Inside a robot palm, one actuator has to hang in front of another. This part holds its tail; 200 a year are needed.

Datum: the middle between two seats on the palm frame, x across, z up, with "forward" measured from the seats.
- Seats at x ±8.7, each between shoulders 15.05 apart in z. Four M1.6 threads at x ±8.7, z ±4.5.
- Between the seats lies the rear actuator, 13 wide. It rocks and reaches 11.4 forward.
- A third actuator passes outside the +x seat. Its near side lies at x 10.6 at z -7.5, and at x 11.4 at z 7.5.
- The front actuator's tail pin, 2 mm with a 3.6 head and an E-clip, grips 7.3. Its centre is at x -1.6, z -13.5, 16.3 forward. The actuator leaves it toward +x, 37° downward. The pin is square to that line and leans 18° forward at its upper end. The eye is 2 thick, with a 2.4 radius. The actuator's body, 13 square, begins 3 from the pin's centre.
- A rib of the palm's skin rests on the part at 16.3 forward, near x 2.

The actuator pushes or pulls with 61 N. The rib brings its share of the 100 N that a grip presses into the palm. Elsewhere the skin's ribs begin 20.5 forward.

The part must bridge one actuator and hold another at a compound angle. Two legs, 3.5 wide, leave 13.9 between them, so the rear actuator has 0.45 on each side. The +x leg clears the third actuator by only 0.2 at its lower end. The 1.8 screw holes would let it shift 0.1 nearer, so the saddle is pushed toward -x as its screws are tightened. The bridge starts 11.9 forward, 0.5 clear of it, and is 4.4 thick. Its front face lies at 16.3, where the skin's rib rests. Even the whole 100 N in the middle of a 17.4 span would bend it with only 9 MPa.

The legs are 15 high and stand between the frame's shoulders, which take the drive's push along z. The screws take the tipping: 61 N × 16.3 mm is 1 N m, and the worst M1.6 pulls about 43 N, or 34 MPa.

The fork hangs below the bridge, turned to the actuator's line. It has a 2.1 slot for the eye. Because the pin leans, its head and clip would sit on slanted faces. Two spot faces, 7.3 apart, give them square seats.

7075-T6 is milled from front and back, then the slot, pin hole and spot faces are cut on an angle plate. No cutter from the front can make a sharp inner corner, so the arm that carries the fork has only one inner corner, under the bridge, with a radius of 1.55. In front of the bridge, the fork's upper side runs straight to the arm's top at x -2.1, z -7.5; a step there would leave a sharp corner. Beside the -x leg, the arm's front part is set in by 1.5. At the bridge's depth that would leave another sharp corner, with only 0.5 of flat before the leg's rounded edge: too little for a radius of 1.5. So the bridge, in its full thickness, runs from the leg's outer side down to the fork's lower corner at x -8.8, z -13.8, and reaches no further out than the leg.

CAD program (CadQuery, mm):

```python
"""Swing saddle. Straddles the little finger's actuator and holds the swing actuator's tail before it.

The seats on the palm frame lie at y = 5.3, and forward is -y.
"""

import math
import cadquery as cq

CLEAR = {1.6: 1.8, 2: 2.2, 2.5: 2.7, 3: 3.4}
PIN_D = 2  # H7, in forks, bushes and eyes; those of the links too, since reamers begin at 2
SLOT_W = 2.1
CRANK_W = 7.3
NOTCH_R = 1.55
CORNER_R = 1
KNUCKLE_Y = 7
LITTLE_X, LITTLE_Z, LITTLE_FAN = -37.5, 93, -6
EYE_R = 2.4
SADDLE_Z, SADDLE_H, SADDLE_PITCH, SADDLE_LEG_W, SADDLE_BACK, SADDLE_T, SADDLE_FRONT = -31.5, 15, 17.4, 3.5, -6.6, 4.4, -14.6
SADDLE_SEAT_Y = 5.3
SADDLE_SCREW_PITCH = 9
SADDLE_FORK_W, SADDLE_FORK_L, SADDLE_SLOT_FLOOR = 9, 5.6, -2.9
HEAD_SEAT_D, CLIP_SEAT_D = 4, 6  # the saddle's fork is spot-faced square to its pin
THUMB_AT, THUMB_OUT = (44.3, -38, 68.3), 31
THUMB_FORWARD = 18  # the thumb stands well before the palm, to close a grasp from the front
THUMB = (
    cq.Location(THUMB_AT, (0, THUMB_OUT, 0))
    * cq.Location((0, 0, 0), (THUMB_FORWARD, 0, 0))
    * cq.Location((0, 0, 0), (0, 0, -90))
)
SWING_Z = -63.4
SWING_TAIL = (-7.8, -57)  # (x, y) in THUMB
FAR = 60


def across(y):
    """The plane at that depth of the palm; it takes (x, z) and faces forward."""
    return cq.Workplane("XZ", origin=(0, y, 0))


SADDLE = cq.Location((LITTLE_X, KNUCKLE_Y, LITTLE_Z), (0, LITTLE_FAN, 0)) * cq.Location((0, -KNUCKLE_Y, SADDLE_Z))
SADDLE_FORK = SADDLE.inverse * THUMB * cq.Location((*SWING_TAIL, SWING_Z))  # on the tail pin, with the axes of THUMB
SWING_PIN = cq.Vector(*SADDLE_FORK.toTuple()[0])

fork = cq.Location((SWING_PIN.x, SWING_PIN.z, 0), (0, 0, LITTLE_FAN - THUMB_OUT))


def on_fork(x, z):
    return (fork * cq.Location((x, z, 0))).toTuple()[0][:2]


outer, half, arm_top = (SADDLE_PITCH + SADDLE_LEG_W) / 2, SADDLE_FORK_W / 2, -SADDLE_H / 2
slope = math.sin(math.radians(THUMB_OUT - LITTLE_FAN))
heel = on_fork(-SADDLE_FORK_L, -half)
neck = on_fork((on_fork(0, half)[1] - arm_top) / slope, half)  # the fork's upper side runs straight to the arm's top, without an inner corner

saddle = (
    across(SADDLE_SEAT_Y)
    .rect(2 * outer, SADDLE_H)
    .extrude(SADDLE_SEAT_Y - SADDLE_BACK + SADDLE_T)
    .edges("|Y")
    .fillet(CORNER_R)
)
saddle = saddle.cut(
    cq.Workplane("XY", origin=(0, SADDLE_BACK, 0))
    .box(SADDLE_PITCH - SADDLE_LEG_W, FAR, 2 * FAR, centered=(True, False, True))
)

arm = (
    across(SADDLE_BACK)
    .polyline([
        heel,
        on_fork(EYE_R, -half),
        on_fork(EYE_R, half),
        neck,
        (1.5 - outer, arm_top),
        (1.5 - outer, heel[1] + 2),
    ])
    .close()
    .extrude(SADDLE_BACK - SADDLE_FRONT)
)

# the cutter's radius between fork and bridge
along = (on_fork(0, half + NOTCH_R)[1] + NOTCH_R - arm_top) / slope
centre = on_fork(along, half + NOTCH_R)
notch = (
    across(SADDLE_BACK)
    .polyline([neck, on_fork(along, half), centre, (centre[0], arm_top)])
    .close()
    .extrude(SADDLE_T)
    .cut(across(SADDLE_BACK).moveTo(*centre).circle(NOTCH_R).extrude(SADDLE_T))
)

# from the leg's outer side down to the heel, where a cutter's radius has no room
gusset = (
    across(SADDLE_BACK)
    .polyline([(-outer, 0), (-outer, arm_top), heel, (-SADDLE_PITCH / 2, 0)])
    .close()
    .extrude(SADDLE_T)
)
saddle = saddle.union(arm).union(notch).union(gusset)

pin = cq.Workplane(cq.Plane(SADDLE_FORK))
slot = pin.center(0, SADDLE_SLOT_FLOOR).box(20, 10 - SADDLE_SLOT_FLOOR, SLOT_W, centered=(True, False, True))
head_seat = pin.workplane(offset=CRANK_W / 2).circle(HEAD_SEAT_D / 2).extrude(FAR)
clip_seat = pin.workplane(offset=-CRANK_W / 2).circle(CLIP_SEAT_D / 2).extrude(-FAR)
pin_hole = pin.circle(PIN_D / 2).extrude(half, both=True)
screw_holes = (
    across(0)
    .rarray(SADDLE_PITCH, SADDLE_SCREW_PITCH, 2, 2)
    .circle(CLEAR[1.6] / 2)
    .extrude(FAR, both=True)
)
saddle = saddle.cut(slot).cut(head_seat).cut(clip_seat).cut(pin_hole).cut(screw_holes)

result = saddle
```
